A sensor board lies in a recess in a motor's mounting face, parts downward. Design the piece that shuts in its parts and holds its cable. Datum: board underside, on the motor's axis; mm.

- Host plate: 3.0 below the datum. Nothing may touch it.
- Recess walls: disc of radius 9; tongue 11 wide along +y, out to the rim at radius 24; arms 7.1 wide, with round ends centred on the last two screws.
- Screws: M2 at (−2, 19.5), (−11.5, 0) and (0, −11.5), heads 4 across and 1.6 high. They go on through the board into the housing.
- Board parts: chip on the axis; socket 7 wide and 1.75 high, which with its plug reaches from y 8.6 to 12.5.
- Cable: 2.0 across, at x 2.6, leaving along +y. A tug must not reach the plug.

Indoors, near a warm motor. 1,500 yearly, one per motor.

Thin walls, sunk screw seats and a cable clamp in one piece suit injection moulding. PBT with 30% glass stays stiff when warm. Everything draws in one direction, the main walls with 1° of draft, so a two-plate mould without slides will do.

The cover is 2.8 mm high, which keeps it 0.2 mm off the host plate. It follows the recess with 0.15 mm of play. Round the room for the parts, walls and floor are 0.8 mm, leaving 2 mm of height for chip, socket and plug.

The screw seats are 4.4 mm across and sunk 2 mm, so the 1.6 mm heads stay below the surface. The same three screws hold the board.

The cable lies in a channel 2.15 mm wide and 2 mm deep. Two ribs, 0.35 mm high, squeeze its jacket to 1.65 mm against the board. They stand at y 18 and 21, beside the screw at y 19.5, where the clamping force is, so a tug ends there.

CAD program (CadQuery, mm):

```python
"""Sensor cover."""

import math
import cadquery as cq

BODY_D = 48
CHAMFER = 0.3
BODY_R = BODY_D / 2
SENSOR_BOARD_Z = 3
BAY_PLAY = 0.3
SENSOR_D = 17.4
SENSOR_ARM_W, SENSOR_TONGUE_W, SENSOR_TONGUE_L, SENSOR_FILLET = 6.5, 10.4, 23.3, 1
SENSOR_SCREW_R, SENSOR_ARM_ANGLES, CLAMP_SCREW = 11.5, (180, 270), (-2, 19.5)
SENSOR_HOLE_D = 2.2
COVER_Z, COVER_WALL, COVER_PLAY, COVER_DRAFT = 0.2, 0.8, 0.15, 1
COVER_H = SENSOR_BOARD_Z - COVER_Z
HEAD_RECESS_D = 4.4
ROOM_L = CLAMP_SCREW[1] - HEAD_RECESS_D / 2 - COVER_WALL
CABLE_D = 2
CABLE_X = 2.6
CLAMP_RIB_W, CLAMP_RIB_H, CLAMP_RIB_PITCH = 1, 0.35, 3


def polar_point(radius, angle):
    return radius * math.cos(math.radians(angle)), radius * math.sin(math.radians(angle))


def sensor_outline(play, tongue, blend, angles=SENSOR_ARM_ANGLES):
    """A disc with a tongue along +y for socket and cable, and an arm to each screw beside it."""
    radius = SENSOR_D / 2 + play
    arm_w = SENSOR_ARM_W + 2 * play
    outline = (
        cq.Sketch()
        .circle(radius)
        .push([(0, tongue / 2)])
        .rect(SENSOR_TONGUE_W + 2 * play, tongue)
    )
    for angle in angles:
        outline = (
            outline.push([polar_point(SENSOR_SCREW_R / 2, angle)])
            .rect(SENSOR_SCREW_R, arm_w, angle)
            .push([polar_point(SENSOR_SCREW_R, angle)])
            .circle(arm_w / 2)
        )
    return (
        outline.reset()
        .clean()
        .vertices()
        .filter(lambda v: math.isclose(math.hypot(v.X, v.Y), radius, abs_tol=1e-4) and abs(v.Y) > blend)
        .fillet(blend)
        .reset()
    )


SENSOR_SCREWS = [CLAMP_SCREW, *[polar_point(SENSOR_SCREW_R, angle) for angle in SENSOR_ARM_ANGLES]]


def cover_blank():
    """The cover's outside with its sunk screw seats. z = 0 is the rim, which lies on the sensor board."""
    seats = (
        cq.Workplane("XY", origin=(0, 0, -COVER_H))
        .pushPoints(SENSOR_SCREWS)
        .circle(HEAD_RECESS_D / 2)
        .extrude(COVER_H - COVER_WALL, taper=COVER_DRAFT)
    )
    return (
        cq.Workplane("XY")
        .placeSketch(sensor_outline(BAY_PLAY - COVER_PLAY, SENSOR_TONGUE_L, CHAMFER))
        .extrude(-COVER_H, taper=COVER_DRAFT)
        .cut(seats)
        .pushPoints(SENSOR_SCREWS)
        .hole(SENSOR_HOLE_D)
    )


# Room for chip, socket and plug
room = (
    cq.Workplane("XY")
    .placeSketch(sensor_outline(BAY_PLAY - COVER_PLAY - COVER_WALL, ROOM_L, SENSOR_FILLET, ()))
    .extrude(COVER_WALL - COVER_H, taper=COVER_DRAFT)
    .faces("<Z")
    .edges()
    .fillet(CHAMFER)
)

# Channel for the cable
channel = (
    cq.Workplane("XY")
    .center(CABLE_X, BODY_R / 2)
    .rect(CABLE_D + COVER_PLAY, BODY_R)
    .extrude(-CABLE_D, taper=COVER_DRAFT)
)

# Two ribs beside a screw squeeze the cable's jacket against the board
ribs = (
    cq.Workplane("XY", origin=(CABLE_X, CLAMP_SCREW[1], -CABLE_D))
    .rarray(1, CLAMP_RIB_PITCH, 1, 2)
    .rect(CABLE_D + COVER_WALL, CLAMP_RIB_W)
    .extrude(CLAMP_RIB_H)
)

result = cover_blank().cut(room).cut(channel).union(ribs)
```
